Job: close a small gearbox that turns a side brush, and carry its motor. Origin: output axis at the joint face, x toward the idler, z up.

- Case rim: a slot shape of radius 17.8 round x = 0 and x = 17.5, wall 1.6. Ears for 2.9 mm screws at (-23, 0) and (36.2, ±10.8).
- Idler: 30.7 across, from z = -3.5 to -1.0, on a loose 2 mm pin at x = 17.5 that ends at z = +4.7 and needs support there.
- Output gear: top at z = -4.1.
- Motor: on the output axis, 24.4 across, locating boss 6.4, shaft 5.5 beyond its face with a 3.6 pinion at the end. Two M2 holes 17 apart, 3.8 deep; screws 4 long, heads 4 across and 1.6 high.

The stalled brush takes 0.06 N m, which loads the pin with less than 5 N. Hair and dust must stay out. 200,000 a year.

The motor's shaft sets the plate's thickness. At 1.8 mm the pinion ends at z = -3.7: it covers the idler's full width and clears the output gear by 0.4. The M2 screws then enter the motor by 2.2.

Their holes lie across the line of shafts, at y = ±8.5. There the heads pass 2.1 outside the idler; on the line one of them would hit it. A 6.5 hole centres the motor.

The idler's pin needs more depth than the plate has, so a blind boss rises over it. The pin enters by 5.5 mm, and 5 N over 2 x 5.5 is under 0.5 MPa. The boss also reaches down to 0.2 above the idler and limits its end play. A lead-in helps the cover find the pin.

A spigot 0.6 deep fits inside the rim with 0.1 clearance, to locate the cover and break the path for dust. I mould it in ABS, which is ample for these loads; everything draws straight.

The part in CadQuery (millimetres):

```python
"""Brush gear cover. Heights count from the floor under the robot, so the joint face lies at z = 27.3, not at 0."""

import math
import cadquery as cq

SIDES = (-1, 1)  # left, right
TALL_DRAFT = 0.6
THIN_WALL = 1.8
CLEAR = 3.3
BOSS = 6.2
PIN_L = 18
PIN_SLIP = 2.03
SOCKET_LEAD = 0.5
MOTOR_HOLES = 17
MOTOR_BOSS_D = 6.4
BRUSH_MOTOR_SCREW = (2, 4, 4, 1.6)
BRUSH_STAGE = (0.5, 10, 60)  # module, pinion, wheel; twice
BRUSH_COVER_Z = 27.3
BRUSH_CASE_R = 17.8
BRUSH_PIN_Z = 14
BRUSH_WALL = 1.6
BRUSH_EARS = [(-23, 0), (36.2, 10.8), (36.2, -10.8)]
BRUSH_GEAR_ZS = (19.7, 23.2, 23.8, 26.3)  # output gear, first gear


def slot(a, b, width):
    """A slot outline on the joint face, with its end centres at a and b."""
    angle = math.degrees(math.atan2(b[1] - a[1], b[0] - a[0]))
    middle = ((a[0] + b[0]) / 2, (a[1] + b[1]) / 2, BRUSH_COVER_Z)
    return cq.Workplane("XY", origin=middle).slot2D(math.dist(a, b) + width, width, angle)


BRUSH_CENTRES = BRUSH_STAGE[0] * (BRUSH_STAGE[1] + BRUSH_STAGE[2]) / 2
BRUSH_MOTOR_SCREWS = [(0, way * MOTOR_HOLES / 2) for way in SIDES]


def brush_plan(grow=0):
    return slot((0, 0), (BRUSH_CENTRES, 0), 2 * (BRUSH_CASE_R + grow))


top = BRUSH_COVER_Z + THIN_WALL

# flange with its screw ears
cover = brush_plan().extrude(THIN_WALL)
for a, b in zip(BRUSH_EARS, [(-10, 0), (BRUSH_CENTRES + 9, 5), (BRUSH_CENTRES + 9, -5)]):
    cover = cover.union(slot(a, b, BOSS + 1).extrude(THIN_WALL))

# spigot
spigot = brush_plan(-BRUSH_WALL - 0.1).extrude(-0.6).cut(brush_plan(-BRUSH_WALL - 1.2).extrude(-0.6))
cover = cover.union(spigot)

# drafted pin boss, above and below the flange
boss_r = 4.6 / 2
boss_low, boss_high = BRUSH_GEAR_ZS[3] + 0.2, BRUSH_PIN_Z + PIN_L + 1.4
slope = math.tan(math.radians(TALL_DRAFT))
boss = (
    cq.Workplane("XZ", origin=(BRUSH_CENTRES, 0, 0))
    .polyline([
        (0, boss_low),
        (boss_r, boss_low),
        (boss_r + (BRUSH_COVER_Z - boss_low) * slope, BRUSH_COVER_Z),
        (boss_r + (boss_high - top) * slope, top),
        (boss_r, boss_high),
        (0, boss_high),
    ])
    .close()
    .revolve(360, (0, 0), (0, 1))
)

# blind pin socket with a lead-in
pin_r, socket_end = PIN_SLIP / 2, BRUSH_PIN_Z + PIN_L + 0.2
socket = (
    cq.Workplane("XZ", origin=(BRUSH_CENTRES, 0, 0))
    .polyline([
        (0, boss_low),
        (pin_r + SOCKET_LEAD, boss_low),
        (pin_r, boss_low + SOCKET_LEAD),
        (pin_r, socket_end),
        (0, socket_end),
    ])
    .close()
    .revolve(360, (0, 0), (0, 1))
)
cover = cover.union(boss).cut(socket)

# motor boss, motor screws and ear screws
for points, d in [
    ([(0, 0)], MOTOR_BOSS_D + 0.1),
    (BRUSH_MOTOR_SCREWS, BRUSH_MOTOR_SCREW[0] + 0.3),
    (BRUSH_EARS, CLEAR),
]:
    cover = cover.cut(
        cq.Workplane("XY", origin=(0, 0, BRUSH_COVER_Z)).pushPoints(points).circle(d / 2).extrude(THIN_WALL)
    )

result = cover
```
